Two of these cams sit on one shaft in a limit switch head, the second turned over, 400,000 a year; each must turn with the shaft one way; the other way it stays behind and stops the shaft at 75 degrees against 0.51 Nm. From the crossing of shaft and plunger axes, x to the plunger and z along the shaft, it has z = 0 to 6.3 mm on a 5 mm neck with a flat at x = -1.5; the plunger's pad, at x = 4.8 and z = 4.75 to 6.25, must move 1.0 by 13 degrees but never over 2.4, and an aluminium stop lies at x = 0, beyond y = 4.9 and z = 4.6. A greased torsion spring, 1.1 mm wire on 12 mm mean diameter, turns it onto the stop by a leg along the shaft, 6.2 out at -76 degrees.

The plunger must move early but never over 2.4 mm, though the shaft turns on to 75 degrees. A nose of 1.2 mm radius, centred 6 mm from the axis and 53.1 degrees back from the plunger's line, does this. Its lift is 6 cos(53.1 - swing) - 3.6: 1.0 mm at 13 degrees, 2.4 mm at most, then back to 2.0 mm at 75 degrees, still twice the 1.0 mm needed.

The bore is two D shapes 75 degrees apart, which leave a ridge. The shaft's flat drives one face of it, and meets the other at the end of the swing. There the flat's edge, with a lever of 2.0 mm about the axis, presses with at most 507 / 2.0 = 254 N, so the cam is hardened to 45 HRC.

The lobe's flat back meets the stop at about 5.8 mm radius: 87 N on 2.7 mm2, or 32 MPa, which aluminium takes. The 9.2 mm hub leaves the coils 0.85 mm all round to tighten, and a lug takes the spring's leg. Lobe and lug end flush with the hub's top, so sintering presses the whole profile along one axis.

CAD program (FreeCAD, mm):

```python
"""Cam. The shaft's flat drives the ridge in the bore one way, and runs free the other way until it meets the ridge's back."""

import math

import FreeCAD as App
import Part
from FreeCAD import Vector

BOSS_TOP = 26.5
SEAL_H = 4
BUSH_L = 16
SEAL_Z = BOSS_TOP - SEAL_H
BUSH_Z = SEAL_Z - BUSH_L
SWING = 75
NECK_D = 5
FLAT = 1.5
FLOAT = 0.2
CAM_BASE, CAM_SIDE, CAM_TAIL, NOSE_R, CAM_HUB_D, LOBE_Z, LUG_Z, LUG_R, LUG_W = 4.8, 6, 6.9, 1.2, 9.2, 4.5, 4.8, 6.9, 2.5
CAM_TOP = BUSH_Z - FLOAT
COIL_WIRE = 1.1
COIL_ANGLE = 2640
HOOK_R = 1.7
COIL_END = -(COIL_ANGLE % 360) / 2


def upright_edges(shape, *corners):
    """The vertical edges that stand at the given x, y corners."""
    return [e for e in shape.Edges
            if any(math.hypot(e.CenterOfMass.x - x, e.CenterOfMass.y - y) < 1e-4 for x, y in corners)]


def polar(radius, angle):
    a = math.radians(angle)
    return Vector(radius * math.cos(a), radius * math.sin(a), 0)


def cam_lobe():
    """Its nose pushes the plunger square on, and its back rests on the head's stop."""
    points = [(0, 2.8), (CAM_BASE, 2.8), (CAM_BASE, CAM_SIDE), (CAM_BASE - 2, CAM_SIDE), (0, CAM_TAIL), (0, 2.8)]
    profile = Part.makePolygon([Vector(x, y, LOBE_Z) for x, y in points])
    lobe = Part.Face(profile).extrude(Vector(0, 0, CAM_TOP - LOBE_Z))
    lobe = lobe.makeFillet(0.3, upright_edges(lobe, (CAM_BASE, 2.8), (0, CAM_TAIL)))
    return lobe.makeFillet(NOSE_R, upright_edges(lobe, (CAM_BASE, CAM_SIDE)))


def cam_lug():
    """The spring's leg hooks behind it."""
    y = COIL_WIRE / 2 - HOOK_R
    lug = Part.makeBox(LUG_R, LUG_W, CAM_TOP - LUG_Z, Vector(0, y, LUG_Z))
    lug = lug.makeFillet(0.4, upright_edges(lug, (LUG_R, y), (LUG_R, y + LUG_W)))
    # the lug's edge is eased for the bend of the leg
    ease = Part.makeBox(LUG_R, 0.9, 0.9, Vector(0, y - 0.45, LUG_Z - 0.45))
    ease.rotate(Vector(0, y, LUG_Z), Vector(1, 0, 0), 45)
    lug = lug.cut(ease)
    lug.rotate(Vector(0, 0, 0), Vector(0, 0, 1), COIL_END)
    return lug


def cam_bore():
    """Round, with a ridge between the shaft's flat at either end of its swing."""
    radius = NECK_D / 2 + 0.05
    half = math.degrees(math.acos(FLAT / radius))
    start = polar(radius, 180 + half)
    end = polar(radius, 180 + SWING - half)
    crest = polar(FLAT / math.cos(math.radians(SWING / 2)), 180 + SWING / 2)
    profile = Part.Wire([
        Part.Arc(start, polar(radius, SWING / 2), end).toShape(),
        Part.LineSegment(end, crest).toShape(),
        Part.LineSegment(crest, start).toShape(),
    ])
    return Part.Face(profile).extrude(Vector(0, 0, CAM_TOP))


hub = Part.makeCylinder(CAM_HUB_D / 2, CAM_TOP)
cam = hub.multiFuse([cam_lug(), cam_lobe()]).removeSplitter()
cam = cam.cut(cam_bore()).removeSplitter()

result = cam
Part.show(result)
```
